The foredeck of a small boat's 3 mm ASA lid needs a stiffener on its centreline, because the seal pushes the bow tip up beyond the last hold-down screws. Measure y forward from the lid's aft edge and depth down from the flat sheet's underside. The last screws are at y = 1649; ahead of them about 0.6 m of seal lifts with 18 N a metre. Flat sheet runs forward from y = 1400, interrupted from 1465 to 1655 by a pad raised 10 mm. Under the pad a plywood doubler, y = 1485 to 1575, has its underside 0.9 mm above the datum. A lamp post there can bring 10 N m fore and aft. Foam below begins at depth 27. The hull's stem stands at y = 1834 at depth 6 and slopes aft 0.78 mm per millimetre of depth. The lid slides forward 4 mm in the sun. Three are needed a year.

The beam is routed from 4 mm ASA sheet, so it grows with the lid and can be solvent-welded to it. A metal or wooden strip would grow less and pull the sheet into a curve.

It stands on edge, 23 mm deep, which leaves 4 mm above the foam. Its second moment is 4 × 23³ / 12 = 4060 mm⁴, nine times that of a 200 mm width of the lid's sheet. It runs from y = 1400 to 1824, well past the last screws, so it holds the tip down on the seal.

Between 1485 and 1575 the top edge rises 0.9 mm to meet the doubler. If the beam alone took the lamp's 10 N m, stress would be about 26 MPa, against some 40 at yield. The forward end slopes back faster than the stem and stays 10 mm clear of it at the top, more than the lid's travel.

CAD program (CadQuery, mm):

```python
"""Bow beam, lying flat. x is the boat's y, and y is height: the flat sheet's underside, from which depth is measured, lies at y = 269. Under the foredeck pad it rises to the doubler."""

import cadquery as cq

DECK_Z = 272
WALL = 3
GLUE_LINE = 0.1  # between flat faces
PAD = (310, 190, 10)
PAD_Z = DECK_Z + PAD[2]
SEAL_GAP = 6
BEAM_T, BEAM_Z = 4, 246  # the beam keeps the flat bow end of the deck down on the gasket
BOW_BEAM_Y = (1400, 1824)
FLANGE_Z = DECK_Z - WALL - SEAL_GAP
PLY = 9
DOUBLER, DOUBLER_Y = (160, 90), 1530  # under the foredeck pad

BEAM_TOP = DECK_Z - WALL - GLUE_LINE / 2
DOUBLER_DEPTH = WALL + GLUE_LINE + PLY

(aft, fore), rise = BOW_BEAM_Y, PAD_Z - DOUBLER_DEPTH - GLUE_LINE / 2
start, end = DOUBLER_Y - DOUBLER[1] / 2, DOUBLER_Y + DOUBLER[1] / 2
beam = (
    cq.Workplane("XY")
    .polyline([(aft, BEAM_TOP), (aft, BEAM_Z), (fore - 30, BEAM_Z), (fore, FLANGE_Z), (fore, BEAM_TOP),
               (end + 10, BEAM_TOP), (end, rise), (start, rise), (start - 10, BEAM_TOP)])
    .close()
    .extrude(BEAM_T)
)
beam = beam.edges("|Z").edges("<Y").fillet(10)  # both bottom corners
beam = beam.edges("|Z").edges(">X").edges("<Y").fillet(3)  # below the fore end

result = beam
```
